- Takes one phase of a flywheel generator from a terminal under the machine to a post on its top.
- Datum: machine axis, and the housing's underside as z = 0. The housing is 910 mm across and 576 mm high.
- Terminal: 24 mm rod, M12 thread, its end facing down at x 249, y -67, z -40 mm.
- Post: insulator with an M12 thread, its top at x 249, y 115, z 652 mm. The converter's bar, 40 mm wide, is bolted on above.
- Two other phases' bars, 40 mm wide, rise at x 67 and 182, centred on y -472. An inductor's winding starts at y -490.
- 1,040 A for 15 s, at 533 Hz by then; 800 V system; at least 8 mm of air.
- People servicing a pump nearby can reach it. Screwed guards in the cabinet keep hands from both joints.
- Yearly need: 100.

Terminal and post share x = 249 mm, so the bar can stay in one plane: out under the machine, up its side and back over the top. That takes two bends and no twist. I laser cut it from 10 mm copper plate and fold it at an inside radius of 15 mm.

The riser stands at y = -472, in line with the other phases. It is 13 mm from the inductor's winding and 27 mm from the next bar, both over the 8 mm needed.

The section is 40 x 10 mm, wide enough for the terminal's whole face and a 29 mm washer. At 533 Hz the current keeps to the outer 2.9 mm or so, about 250 mm². That makes 1,040 / 250 = 4.2 A/mm², and warms the copper by less than 2 K in 15 s.

Each end has a 13.5 mm hole, 20 mm from the edge. The bar is coated in epoxy, except at its joints, because hands come near it. The joints stay bare, and are live while the rotor turns or the converter is charged. Only the cabinet's guards cover them, so these stay on until the mains are locked off, the rotor has stopped and the joints test dead.

The part in FreeCAD (millimetres):

```python
"""Armature bar W. Here x = 0 is the bar's middle, which lies at x 249 from the machine axis; y and z are the brief's."""

import math
import FreeCAD as App
import Part
from FreeCAD import Vector

CLEAR = {4: 4.5, 5: 5.5, 6: 6.6, 8: 9, 10: 11, 12: 13.5, 16: 17.5, 24: 26}  # ISO 273 medium holes
WHEEL_Y = 2835
MACHINE_H = 576
TERMINAL_R = 258
TERMINAL_ANGLES = (-75, -45, -15)
TERMINAL_Z = -40
BAR_T = 10
BAR_END = 20
BAR_BEND = 15
INSULATOR_H = 76
LIMB_PITCH = 230
FILTER_Y = 2010
LEAD_SIDE = 40
LEG_Y = [FILTER_Y + LEAD_SIDE + (k - 1) * LIMB_PITCH for k in range(6)]  # three utility legs, three flywheel legs
WHEEL_BAR_W, WHEEL_BAR_Y = 40, -472


def polar(r, angle):
    return r * math.cos(math.radians(angle)), r * math.sin(math.radians(angle))


TERMINALS = [polar(TERMINAL_R, a) for a in TERMINAL_ANGLES]
WHEEL_JOINTS = [(x, y - WHEEL_BAR_W / 2 - WHEEL_Y) for (x, _), y in zip(TERMINALS, LEG_Y[3:])]


def holes(shape, points, d, z0, z1):
    return shape.cut([Part.makeCylinder(d / 2, z1 - z0, Vector(x, y, z0)) for x, y in points])


def bent_side(start_y, end_y, low, high, r):
    """One side of the bar's section, with bends of radius r about the common bend centres."""
    bend = BAR_BEND + BAR_T / 2
    y, z0, z1 = WHEEL_BAR_Y + bend, low + bend, high - bend
    d = r * math.sqrt(0.5)
    points = [
        (start_y, z0 - r),
        (y, z0 - r), (y - d, z0 - d), (y - r, z0),
        (y - r, z1), (y - d, z1 + d), (y, z1 + r),
        (end_y, z1 + r),
    ]
    p = [Vector(-WHEEL_BAR_W / 2, py, pz) for py, pz in points]
    return [
        Part.makeLine(p[0], p[1]),
        Part.Arc(p[1], p[2], p[3]).toShape(),
        Part.makeLine(p[3], p[4]),
        Part.Arc(p[4], p[5], p[6]).toShape(),
        Part.makeLine(p[6], p[7]),
    ], p[0], p[-1]


phase = 2

start, end = TERMINALS[phase][1], WHEEL_JOINTS[phase][1]
low, high = TERMINAL_Z - BAR_T / 2, MACHINE_H + INSULATOR_H + BAR_T / 2

inner, inner_start, inner_end = bent_side(start + BAR_END, end + BAR_END, low, high, BAR_BEND)
outer, outer_start, outer_end = bent_side(start + BAR_END, end + BAR_END, low, high, BAR_BEND + BAR_T)
outline = inner + [Part.makeLine(inner_end, outer_end)] + outer[::-1] + [Part.makeLine(outer_start, inner_start)]
section = Part.Face(Part.Wire(outline))

bar = section.extrude(Vector(WHEEL_BAR_W, 0, 0))
bar = holes(bar, [(0, start)], CLEAR[12], low - BAR_T / 2, low + BAR_T / 2)
bar = holes(bar, [(0, end)], CLEAR[12], high - BAR_T / 2, high + BAR_T / 2)

result = bar
Part.show(result)
```
